- One half of an elastic coupling between a small motor and its gearbox, in a powered hand. The same part serves on both shafts.
- Shafts: in line, one 2.02 mm and smooth, the other 2 mm with a knurled end.
- Between them sits a rubber disc, 11 mm across and 2 mm thick. It has four notches at 90°, each 2.5 mm wide and open outward from 3 mm radius. Each half drives two opposite notches.
- Room: a 12 mm bore, and 9 mm between the gearbox's face and the motor's for both halves and the rubber. Round its shaft the motor has a boss, 6 mm across and 0.8 mm high, which leaves 8.2 mm there.
- Up to 14 mN m stalled, 8,000 rpm free, reversing at every grip.
- Yearly need: 800.

Two halves and a 2 mm disc must share the 8.2 mm before the motor's boss, so each hub gets a body of only 2.7 mm. With 0.1 mm on each side of the rubber the stack is 7.6 mm long, and 0.6 mm is left for its two ends.

The hub is turned from brass C360 at 11 mm, which leaves 0.5 mm all round in the 12 mm bore. Milling across its face leaves two jaws standing, 2.5 mm wide and 2 mm high, from 3 mm radius outward. They fill two of the rubber's notches, and the other hub, a quarter turn round, fills the rest.

At stall each jaw pushes with 14 / (2 × 4.25) = 1.6 N, which is little for the rubber or the brass. The bore is 2.00 mm: a press fit on the smooth shaft, while the knurl bites into the brass on the other. No set screw is needed.

The model, in CadQuery:

```python
"""Coupling hub."""

import cadquery as cq

LEAD_IN = 0.3
MOTOR_SHAFT = 2
COUPLING_D = 11
COUPLING_BODY = 2.7
JAW_L = 2
JAW_W = 2.5
JAW_R = 3

hub = (
    cq.Workplane("XY")
    .circle(COUPLING_D / 2)
    .circle(MOTOR_SHAFT / 2)
    .extrude(COUPLING_BODY + JAW_L)
    .faces("<Z")
    .edges(cq.selectors.RadiusNthSelector(0))
    .chamfer(LEAD_IN)
)

jaw_gap = (
    cq.Workplane("XY")
    .workplane(offset=COUPLING_BODY)
    .circle(COUPLING_D)
    .pushPoints([(-JAW_R - 2, 0), (JAW_R + 2, 0)])
    .rect(4, JAW_W)  # two jaws are left standing
    .extrude(JAW_L)
)

result = hub.cut(jaw_gap)
```
